One small gear opens and closes both jaws of an electric gripper. It sits between two racks that run in opposite directions.

Requirements, from the gear's axis:
- The racks' pitch lines lie 9 mm to either side. Their teeth will be cut to suit this gear, with a 20° pressure angle.
- The racks are 8 mm high and run in a channel 8.04 mm high, which is also the gear's room.
- The motor shaft is nominally 6 mm in diameter, made 5.95 mm to leave room for adhesive, with a key 2 mm wide that reaches 3.8 mm from the axis. The gear is bonded to it.
- Torque is 0.6 Nm lasting and 0.7 Nm peak, shared by both racks.
- Each jaw travels 25 mm and reverses at every grip. Play at the jaws should be small, but the gear must never bind.
- Greased, indoors, open to some dust.
- Yearly need: 2,000.

The 9 mm pitch radius leaves the choice of tooth size. Module 1 gives 18 teeth, just enough to avoid undercut at 20°. Module 1.5 would give 12 undercut teeth and a thinner root over the keyway. With module 1 the root circle is at 7.75 mm and the keyway ends at 4 mm, so over 3.5 mm of steel remains.

Strength is no problem. The peak torque puts 0.35 Nm / 9 mm = 39 N on each rack, or about 17 MPa at a tooth's root.

I make it 7.6 mm high, 0.4 mm less than the racks, so that it does not rub in the channel. The bond to the shaft holds it at mid-height, 0.22 mm from floor and roof. The teeth are thinned by 0.08 mm, which keeps two racks from binding on one gear.

The material is 42CrMo4 for wear. The blank is turned, the keyway broached and the teeth hobbed.

The model, in build123d:

```python
"""Pinion."""

import math
from build123d import *

def at_angle(r, degrees, z=0):
    return (r * math.cos(math.radians(degrees)), r * math.sin(math.radians(degrees)), z)


GEAR_MODULE = 1
PINION_TEETH = 18
MOTOR_SHAFT_D = 6
PINION_H = 7.6
BACKLASH = 0.08
KEYWAY = (2, 4)
PINION_R = GEAR_MODULE * PINION_TEETH / 2

base, root, tip = PINION_R * math.cos(math.radians(20)), PINION_R - 1.25 * GEAR_MODULE, PINION_R + GEAR_MODULE
involute = lambda r: math.degrees(math.tan(math.acos(base / r)) - math.acos(base / r))
half_tooth = lambda r: 90 / PINION_TEETH - math.degrees(BACKLASH / 2 / PINION_R) + involute(PINION_R) - involute(r)
with BuildSketch() as tooth:
    with BuildLine():
        flanks = [Spline(*[at_angle(r, way * half_tooth(r)) for r in (base + (tip - base) * k / 5 for k in range(6))]) for way in (1, -1)]
        ThreePointArc(flanks[0] @ 1, (tip, 0), flanks[1] @ 1)
        Polyline(flanks[0] @ 0, at_angle(root - 0.2, half_tooth(base)), at_angle(root - 0.2, -half_tooth(base)), flanks[1] @ 0)
    make_face()
with BuildPart() as pinion:
    with BuildSketch():
        Circle(root)
        with PolarLocations(0, PINION_TEETH):
            add(tooth.sketch)
        Circle(MOTOR_SHAFT_D / 2, mode=Mode.SUBTRACT)
        Rectangle(KEYWAY[1], KEYWAY[0], align=(Align.MIN, Align.CENTER), mode=Mode.SUBTRACT)
    extrude(amount=PINION_H)

result = pinion.part
```
